The knee of a powered leg brace is driven by a strut. Its upper end is anchored to the thigh tube by this part, which also holds the lock for the thigh's length. It serves the left leg; 80 a year.

Datum: knee axis, in the leg's middle plane.
- Thigh tube: 30 wide, 40 deep, wall about 2.7, centred above the datum and ending at 265. An inner tube slides in it, so nothing may enter its bore except the lock.
- Strut: eye 16 wide on a 10 mm pin that holds 30 mm between head and clip. Pin axis 85 forward, 247 up. Force 3.1 kN either way, nearly along the tube; the strut swings less than 4 degrees.
- Length lock: plunger M12 × 1.5 with 10 mm of thread, from the outer side, 245 up. An M6 stop screw enters from behind at the same height.
- Covers: M4 standoffs on both faces, 52 forward and 238 up.
- Room: 39 to either side; a cuff block ends at 190 up.

The strut pulls 85 mm ahead of the tube, so the part must resist 3.1 kN along the tube and about 267 N m of tipping.

A closed box round the tube, 36 mm high, takes the tipping on the tube's front and rear walls. Glue and four 6 mm dowels take the force along it. The dowels alone would carry 785 N each, or about 52 MPa on 2.5 mm of tube wall. They stop short of the bore, so the inner tube slides freely.

An arm 30 mm wide reaches forward to the pin. A 17 mm slot takes the eye and leaves two 6.5 mm cheeks, which the pin loads at 24 MPa.

The outer side of the box is thicker, 25 mm from the middle, because the plunger needs its 10 mm of thread outside the tube. That makes the part handed. I mill it in one piece from 6061-T6, so pin, lock and tube bore keep their places.

CAD program (FreeCAD, mm):

```python
"""Left thigh bracket."""

import math

import FreeCAD as App
import Part
from FreeCAD import Vector

SIDES = {1: "left", -1: "right"}
KNEE_PIN = (-85, 247)
HUB_W = 30
OUTER_TUBE = (30, 40, 3, 4)
GLUE_GAP = 0.4
THIGH_LOCK = 245
BRACKET_X = (-21, 25)
BRACKET_DOWELS = [(-11, 234), (11, 252)]
COVER_BOLTS = {"knee": [(28, -8, 48, 8), (15, -52, 238, 20)], "hip": [(28, 85, -18, 8), (28, 274, 35, 8)]}  # foot and length of each standoff
PIN_D = 10
EYE_GAP = 17
X, Y, Z = Vector(1, 0, 0), Vector(0, 1, 0), Vector(0, 0, 1)


def route(corners, radii):
    """A closed wire through the corners, each rounded to its radius."""
    spans = []
    for k, (b, r) in enumerate(zip(corners, radii)):
        if not r:
            spans.append([b])
            continue
        u = (corners[k - 1] - b).normalize()
        v = (corners[(k + 1) % len(corners)] - b).normalize()
        half = u.getAngle(v) / 2
        reach = r / math.tan(half)
        spans.append([b + u * reach, b + (u + v).normalize() * (r / math.sin(half) - r), b + v * reach])
    edges = []
    for span, following in zip(spans, spans[1:] + spans[:1]):
        if len(span) == 3:
            edges.append(Part.Arc(*span).toShape())
        if (following[0] - span[-1]).Length > 1e-5:
            edges.append(Part.LineSegment(span[-1], following[0]).toShape())
    return Part.Wire(edges)


def oblong(us, vs, r=0):
    return [(us[0], vs[0], r), (us[1], vs[0], r), (us[1], vs[1], r), (us[0], vs[1], r)]


def across(size, middle=0):
    return middle - size / 2, middle + size / 2


def prism(corners, axis, span):
    """Extrudes corners (u, v) or (u, v, radius) along "X" (drawn in y, z) or "Z" (x, y)."""
    if axis == "X":
        points, way = [Vector(span[0], c[0], c[1]) for c in corners], X
    else:
        points, way = [Vector(c[0], c[1], span[0]) for c in corners], Z
    radii = [c[2] if len(c) > 2 else 0 for c in corners]
    return Part.Face(route(points, radii)).extrude(way * (span[1] - span[0]))


def block(xs, ys, zs):
    return Part.makeBox(xs[1] - xs[0], ys[1] - ys[0], zs[1] - zs[0], Vector(xs[0], ys[0], zs[0]))


def holes(d, depth, way, *mouths):
    return [Part.makeCylinder(d / 2, depth, Vector(*p), way) for p in mouths]


def tube_way(tube, zs):
    return prism(oblong(across(tube[0] + GLUE_GAP), across(tube[1] + GLUE_GAP), 4.1), "Z", zs)


def length_lock(z):
    return (
        holes(12, 15, -X, (25, 0, z))  # M12 x 1.5, index plunger
        + holes(6, 12, -Y, (0, 27, z))  # M6, stop screw
    )


y, z = KNEE_PIN
bracket = prism([(27, z - 22), (27, z + 14), (y - 12, z + 14, 12), (y - 12, z - 12, 12), (-62, z - 12, 20), (-27, z - 22)], "X", across(HUB_W))
bracket = bracket.fuse(block(BRACKET_X, across(54), (z - 22, z + 14))).removeSplitter()

cuts = [prism(oblong(across(EYE_GAP), (y - 20, y + 19), 4.2), "Z", across(60, z))]
cuts.append(tube_way(OUTER_TUBE, (z - 22, z + 14)))
cuts += length_lock(THIGH_LOCK)
cuts += holes(6, BRACKET_X[1] - BRACKET_X[0], X, *[(BRACKET_X[0], *p) for p in BRACKET_DOWELS])  # H7
cuts += holes(PIN_D, HUB_W, X, (-HUB_W / 2, y, z))  # H7
for s in SIDES:
    cuts += holes(4, 10, X * -s, (s * HUB_W / 2, *COVER_BOLTS["knee"][1][1:3]))
for tool in cuts:
    bracket = bracket.cut(tool)

result = bracket
Part.show(result)
```
